A robot's side door hangs on a bent steel rod, 16 mm thick. You design the piece that fixes the rod's upper end under the frame plate. The door's seam must be adjustable when it is fitted.

Datum: the rod's axis, at the plate's underside. The rod ends 1 mm below it. The 8 mm plate has two 9 mm holes, 16 mm outboard of the axis and 44 and 67 mm behind it, for M8 × 16 screws from above.

The door turns on the rod's lower end, 91 mm outboard. A knock is 600 N from any side, as low as 142 mm down.

A bumper flange lies on the same plate. Its edge runs through points 17 mm outboard and 9 ahead, 9 outboard and 15 ahead, 9 inboard and 18 ahead, and 15 inboard and 4 ahead. The door's own flange lies outboard of a line from 18 mm outboard and 5 ahead to 57 outboard and 39 behind. Wet floor below. 4,000 a year.

The rod must be held rigidly, yet the whole hinge has to shift a little. So the rod is welded into a flat foot, and the screws clamp the foot against the frame plate. Their play in the 9 mm holes, 0.5 mm each way, sets the door's seam.

The foot is laser-cut from 8 mm S355, which welds well. It is zinc plated together with the rod, after welding. The M8 threads are cut into the foot itself: a 16 mm screw passes the 8 mm plate and fills the other 8 mm, so no nut is needed.

A lengthwise knock bends the foot hardest just behind the rod, where it is 29 mm wide: 600 N × 138 mm / 309 mm³ = 268 MPa. Twist adds about 50 MPa. S235 would yield there; S355 does not.

The rod's hole is 16.3 mm, a slip fit for the welding jig. The outline narrows round the rod to pass between the two flanges, and its corners are rounded to 10 mm.

The model, in build123d:

```python
"""Crank foot. The crank is welded into it in a jig; two screws draw it up against the main plate, and their play sets the door's seam.
x points outboard and y to the rear; the rod's axis stands at CRANK_AT, and the plate's underside is at z = PLATE."""

from build123d import *

CRANK_D = 16
CRANK_AT = (193, -214)
CRANK_FOOT, FOOT_SCREWS = [(185, -229), (207, -229), (207, -204), (219, -172), (219, -136), (197, -136), (178, -184), (178, -213)], [(209, -170), (209, -147)]  # it is welded to the rod
PLATE = 8
SLOT_PLAY = 0.3


def holes(points, d, at=(0, 0)):
    """Round holes for a sketch to lose."""
    return [Face(Wire.make_circle(d / 2, Plane((at[0] + p[0], at[1] + p[1], 0)))) for p in points]


with BuildPart() as part:
    with BuildSketch() as outline:
        Polygon(*CRANK_FOOT, align=None)
        fillet(outline.vertices(), 10)
        add(holes([CRANK_AT], CRANK_D + SLOT_PLAY) + holes(FOOT_SCREWS, 8), mode=Mode.SUBTRACT)
    extrude(amount=PLATE)

result = part.part
```
